This part is cast into a transformer coil's epoxy and brings the 10 kV winding out to a bolted terminal.

Measured back from the terminal's contact face, along its axis:

- The resin's surface lies 1 mm behind the face, on a round boss of 49 mm.
- M10 x 25 bolts clamp lugs 3 or 6 mm thick in all, under a 2.5 mm washer. They are undone and retightened in service.
- The winding's lead runs crosswise 39.5 mm behind the face and is 5.5 thick. There it turns onto the axis; its bare end is 4.4 in diameter and is to be brazed.
- No resin or braze may reach the thread.
- The part is live at 10 kV, with 75 kV impulses, inside the resin.
- It must neither turn nor pull out.

Quantity: 1800 a year.

It must conduct, braze, take a thread and sit in resin. Brass C360 does all four and turns quickly from bar.

The bolts reach 16.5 to 19.5 into the part, so the M10 thread is 22 deep. Below it come three pitches of plain hole for the tap. The drill's tip ends 29 from the face.

With a length of 35, a socket of 4.5 x 5 fits in the back for the lead's bare end. About 1 mm of solid brass remains between socket and drill tip, and it keeps braze and resin out of the thread. The socket must be cut with a flat floor, as drawn: a common drill's point would go 1.35 deeper and break through. The back also stays clear of the lead's crosswise run.

The body is 22 in diameter. A groove 4 wide and 1.5 deep at mid-length holds it against pull, and a straight knurl of 1 mm pitch, from 5 to 15 behind the face, holds it against turning. On a smooth body only the resin's bond would resist a bolt's torque. The knurl's 69 notches are 0.4 deep and 0.8 wide, and the crests between them stay flat. They key 69 x 0.8 x 10 = 552 mm2 of resin at a radius of 11. Even 50 N m, about the full torque of an M10 bolt of class 8.8, shears it with only 50 000 / (11 x 552) = 8.2 MPa; cast epoxy bears several times that. The buried end is rounded to 3 mm, as a sharp edge would concentrate the electric field.

The part in OpenSCAD (millimetres):

```openscad
// Terminal insert.

$fn = 96;

LEAD_SOCKET = 5;
SOCKET_D = 4.5;
TERMINAL_INSERT = [10, 22, 35, 22];  // thread, diameter, length, thread depth
GROOVE_W = 4;
GROOVE_DEPTH = 1.5;
KNURL = [5, 15];  // from and to, behind the face
KNURL_PITCH = 1;
KNURL_DEPTH = 0.4;  // it leaves the crests flat
INSERT_END_R = 3;
MOUTH = 0.25;
DRILL_POINT = 118;
PITCHES = [[4, 0.7], [6, 1], [8, 1.25], [10, 1.5], [12, 1.75]];
eps = 0.01;

function tap_drill(thread) = round(10 * (thread - lookup(thread, PITCHES) + 0.01)) / 10;

// To the tip of an insert's tap drill: three pitches of plain hole lie under the thread.
function drilled_depth(size) =
    size[3] + 3 * lookup(size[0], PITCHES) + tap_drill(size[0]) / 2 / tan(DRILL_POINT / 2);

// Its face is z = 0. A groove anchors it in the resin, and its buried end is rounded against the field.
module insert_body(size) {
    d = size[1];
    length = size[2];
    rotate_extrude()
        difference() {
            hull() {
                translate([0, -length]) square([d / 2 - INSERT_END_R, length]);
                translate([0, INSERT_END_R - length]) square([d / 2, length - INSERT_END_R]);
                translate([d / 2 - INSERT_END_R, INSERT_END_R - length]) circle(INSERT_END_R);
            }
            translate([d / 2, -length / 2])
                square([2 * GROOVE_DEPTH, GROOVE_W], center = true);
        }
}

// The notches of a straight knurl, which keeps the insert from turning in the resin.
module knurl_notches(size) {
    count = round(PI * size[1] / KNURL_PITCH);
    translate([0, 0, -KNURL[1]])
        linear_extrude(height = KNURL[1] - KNURL[0])
            for (k = [0 : count - 1])
                rotate(360 * k / count)
                    translate([size[1] / 2, 0]) circle(r = KNURL_DEPTH, $fn = 4);
}

size = TERMINAL_INSERT;
socket = true;

thread = size[0];
length = size[2];
depth = size[3];
core = tap_drill(thread) / 2;
tip = -drilled_depth(size);

difference() {
    insert_body(size);

    knurl_notches(size);

    // tap drill
    rotate_extrude()
        polygon([[0, eps], [0, tip], [core, tip + core / tan(DRILL_POINT / 2)], [core, eps]]);

    // thread and its countersunk mouth
    translate([0, 0, -depth]) cylinder(h = depth + eps, r = thread / 2);
    translate([0, 0, -MOUTH])
        cylinder(h = MOUTH + eps, r1 = thread / 2, r2 = thread / 2 + MOUTH + eps);

    if (socket)
        translate([0, 0, -length - eps])
            cylinder(h = LEAD_SOCKET + eps, d = SOCKET_D);  // the winding's tail is brazed in
}
```
